- The iron of an induction motor's rotor: it carries the flux and holds a cast aluminium cage.
- Stator round it: bore 95 mm, length 100 mm, four poles, 36 slots at 10 degrees.
- Shaft: ground seat 34.05 mm in diameter, as long as the core. No key.
- Cage: its bars run through the core and need about 1,850 mm² in all. Its end rings lie on both end faces, from 40 to 93 mm in diameter.
- Torque 8.1 N m rated, 24 N m peak, at 1,750 rpm on 60 Hz.
- The running gap should be small, but never close: 0.3 to 0.45 mm a side.
- It should start without cogging and run quietly.
- 3,000 a year.

Alternating flux calls for thin sheets, so the core is a 100 mm stack of stamped M400-50A. The discs come out of the middle of the stator's own laminations, which costs no extra steel. The outside is ground on the shaft to 94.3 mm, for a gap of 0.35 mm.

Twenty-eight slots of 67.5 mm² give the cage its 1,890 mm². They taper toward the shaft, so the teeth between them stay nearly even, 4.2 to 4.7 mm. Each slot is closed by a 0.4 mm bridge. It keeps the molten aluminium in, and is thin enough to saturate, so little flux leaks across it.

The slots twist by 10 degrees over the length, one stator slot, which evens out the pull that makes a rotor cog and hum.

The bore is 34.0 mm, and the core is shrunk on. With 0.05 mm of interference the grip is far above 24 N m, so no key is needed.

The model, in CadQuery:

```python
"""Rotor core."""

import math
import cadquery as cq

CORE_LENGTH = 100
STATOR_BORE = 95
AIR_GAP = 0.35
SLOTS = 36
SLOT_PITCH = 360 / SLOTS
ROTOR_BORE = 34
BARS = 28
BAR_ROOT_R, BAR_ROOT_WIDE, BAR_TOP_WIDE = 29, 2.6, 5.2  # round-ended bars between teeth of nearly even width
SLOT_BRIDGE = 0.4  # the iron over each bar, as ground: so thin that it saturates, and little flux leaks across it
ROTOR_D, SKEW = STATOR_BORE - 2 * AIR_GAP, SLOT_PITCH
BAR_TOP_R = ROTOR_D / 2 - SLOT_BRIDGE


def ring(bore, outside, length):
    return cq.Workplane("XY").circle(outside / 2).circle(bore / 2).extrude(length)


def rotor_bars():
    """Skewed, in closed slots."""
    root, top = BAR_ROOT_WIDE / 2, BAR_TOP_WIDE / 2
    inner, outer = BAR_ROOT_R + root, BAR_TOP_R - top
    flank = math.pi / 2 + math.asin((top - root) / (outer - inner))
    head_x, head_y = outer + top * math.cos(flank), top * math.sin(flank)
    foot_x, foot_y = inner + root * math.cos(flank), root * math.sin(flank)
    bar = (
        cq.Workplane("XY")
        .moveTo(head_x, -head_y)
        .threePointArc((BAR_TOP_R, 0), (head_x, head_y))
        .lineTo(foot_x, foot_y)
        .threePointArc((BAR_ROOT_R, 0), (foot_x, -foot_y))
        .close()
        .twistExtrude(CORE_LENGTH, SKEW)
        .val()
    )
    return cq.Workplane("XY").polarArray(0, 0, 360, BARS).eachpoint(lambda loc: bar.moved(loc))


bore_stock = 0
rim_stock = 0

core = ring(ROTOR_BORE - 2 * bore_stock, ROTOR_D + 2 * rim_stock, CORE_LENGTH)
core = core.cut(rotor_bars())

result = core
```
